The foot of a powered leg orthosis is a pair of side plates, joined near the toes by this spacer.

- Gap between the plates: 48 mm.
- Each plate has one M6 countersunk hole here, on a common axis, and ends in a 16 mm radius about it.
- A foot plate hangs from one side only. With 500 N on it, 86 mm from the middle of the pair, the plates try to lean over with 43 N m. A second spacer further back takes half.
- It sits in the open beside a child's foot, so no sharp edges.
- Indoor use; 60 a year.

Leaning plates try to lift the spacer's end faces on one side, so the faces should be as wide as the plates allow. A 28 mm diameter stays 2 mm inside their edge. With about 22 N m on this spacer and the rim 13.5 mm from the screw, the force is 1.6 kN, well below what a tightened M6 screw clamps with.

I start from 28 mm round 6061 bar, so the outside needs no cutting. A sawn slug is faced to 48 mm, chamfered 0.5 mm and tapped at both ends, then anodised. The length matters most, because it sets the gap between the plates.

The M6 threads are 14 mm deep, over twice the screw diameter, which suits aluminium. Solid material remains between the two holes.

CAD program (CadQuery, mm):

```python
"""Toe roller."""

import cadquery as cq

PITCH = {2: 0.4, 3: 0.5, 4: 0.7, 5: 0.8, 6: 1, 8: 1.25, 10: 1.5, 12: 1.75, 16: 1.5}
FORK_W = 24  # inner faces of the side plates, from the spacer's middle
ROLLER_D = (28, 24)

d = ROLLER_D[0]
size = 6
depth = 14  # the thread's
edge = 0.5

r = size / 2
core = (size - PITCH[size]) / 2
floor = depth + 2 * PITCH[size]

# Tapped hole in the upper end, as a half section about z
tapped = (
    cq.Workplane("XZ")
    .polyline([
        (0, FORK_W),
        (r, FORK_W),
        (r, FORK_W - depth),
        (core, FORK_W - depth),
        (core, FORK_W - floor),
        (0, FORK_W - floor - 0.6 * core),
    ])
    .close()
    .revolve(360, (0, 0), (0, 1))
)

result = (
    cq.Workplane("XY")
    .cylinder(2 * FORK_W, d / 2)
    .faces("|Z")
    .edges()
    .chamfer(edge)
    .cut(tapped)
    .cut(tapped.mirror("XY"))
)
```
